- Keeps the closing strap of a soft carrying case flat on the front panel.
- Datum: the case's centreline and the centre of its round end; x toward the mouth.
- Strap: 2 mm thick and 21 mm wide from the round end up to x = 18, where it starts to widen. It is threaded through by hand at every closing.
- Front panel: flat, with a seam along each side 40.2 mm from the centreline. Stay inside the seams.
- Load: the strap's lift when the flap is pulled; a few newtons.
- Pocket wear.
- Yearly need: 2,000.

A strap that is threaded every day needs a loop that stands open by itself. I cut a strip of 2 mm leather on a steel-rule die and shape it into a low arch over a former.

The arch has a 72 mm inner radius. It stands 2.8 mm off the panel in the middle and just over 2.0 mm at the strap's edges, so the strap slides through and is still held flat. Gentle reverse bends lead down to a flat foot, 5 mm long, at each end for the stitches. From end to end it spans 52 mm, well inside the panel's seams.

It is 11 mm wide along the strap. Centred at x = 12 it ends at 17.5, just before the strap widens.

The part in CadQuery (millimetres):

```python
"""Strap loop. x = 0 is the middle of its width, 12 mm from the centre of the case's round end toward the mouth; z = 0 is on the front panel."""

from math import cos, radians, sin
import cadquery as cq

HIDE = 2
LOOP_W = 11
LOOP_FOOT = 5
LOOP_RAMP = 15
LOOP_ARCH = 72

LOOP_HALF = LOOP_FOOT + (LOOP_ARCH + 5 * HIDE) * sin(radians(LOOP_RAMP))

# Run and rise of a ramp bend, per mm of radius
run = sin(radians(LOOP_RAMP))
rise = 1 - cos(radians(LOOP_RAMP))

# Side view: along the underside, then back along the top
result = (
    cq.Workplane("YZ")
    .moveTo(-LOOP_HALF, 0)
    .hLine(LOOP_FOOT)
    .tangentArcPoint((5 * HIDE * run, 5 * HIDE * rise))
    .tangentArcPoint((2 * LOOP_ARCH * run, 0))
    .tangentArcPoint((5 * HIDE * run, -5 * HIDE * rise))
    .hLine(LOOP_FOOT)
    .vLine(HIDE)
    .hLine(-LOOP_FOOT)
    .tangentArcPoint((-4 * HIDE * run, 4 * HIDE * rise))
    .tangentArcPoint((-2 * (LOOP_ARCH + HIDE) * run, 0))
    .tangentArcPoint((-4 * HIDE * run, -4 * HIDE * rise))
    .hLine(-LOOP_FOOT)
    .close()
    .extrude(LOOP_W / 2, both=True)
)
```
